Two bays of our flooded vehicle have equipment in the middle of their upper half and an empty shoulder on one side. Fill that shoulder with lift, using one part for both bays. Dimensions are from the hull axis.

- Skin: inside radius 154.
- Below: a flat rail top at height 65, from 100 to 115 off centre.
- Inboard: brackets reach 56 off centre, and in one bay a cylindrical housing of radius 90 lies on the axis.
- The shorter bay is 210 long between flat faces.

One bay needs it to port, the other to starboard. Working depth is 200 m. The block carries nothing and must not rattle. With two in each vehicle, the yearly need is 24.

At 20 bar I need foam that neither crushes nor soaks: closed-cell PVC of 200 kg/m³, with a crush point over 30 bar. The section is constant, so the block is routed in light cuts.

It is 209.8 long, 0.1 mm clear at each end of the shorter bay. The outer face has radius 153.8, just inside the skin. The flat underside at height 65 sits on the rail, where it is glued.

Inboard it stops at 58, 2 mm from the brackets, and a hollow of radius 94 clears the housing by 4 mm. Outboard I end it at 134. Carried on to the skin, the foam would reach 139.4 and end in a 65° corner, which is sturdy too, but it would gain only 6 ml; here the edge is a face 10 mm high.

Both ends are alike, so turning the block end for end makes it fit the other side. It holds about 0.8 litre and lifts 0.67 kg.

The part in CadQuery (millimetres):

```python
"""Shoulder foam."""

import cadquery as cq

HULL_R = 160
WALL = 6
INNER_R = HULL_R - WALL
RAIL_TOP = 65
MOUNT_X = 45
FOAM_R = INNER_R - 0.2
FOAM_HOLLOW = 94
BAY_FOAM_L = 209.8

half_width = 134
inner_x = MOUNT_X + 13

shoulder = (
    cq.Workplane("XY", origin=(inner_x, RAIL_TOP, 0))
    .box(half_width - inner_x, HULL_R - RAIL_TOP, BAY_FOAM_L, centered=False)
)

result = (
    cq.Workplane("XY")
    .circle(FOAM_R)
    .circle(FOAM_HOLLOW)
    .extrude(BAY_FOAM_L)
    .intersect(shoulder)
)
```
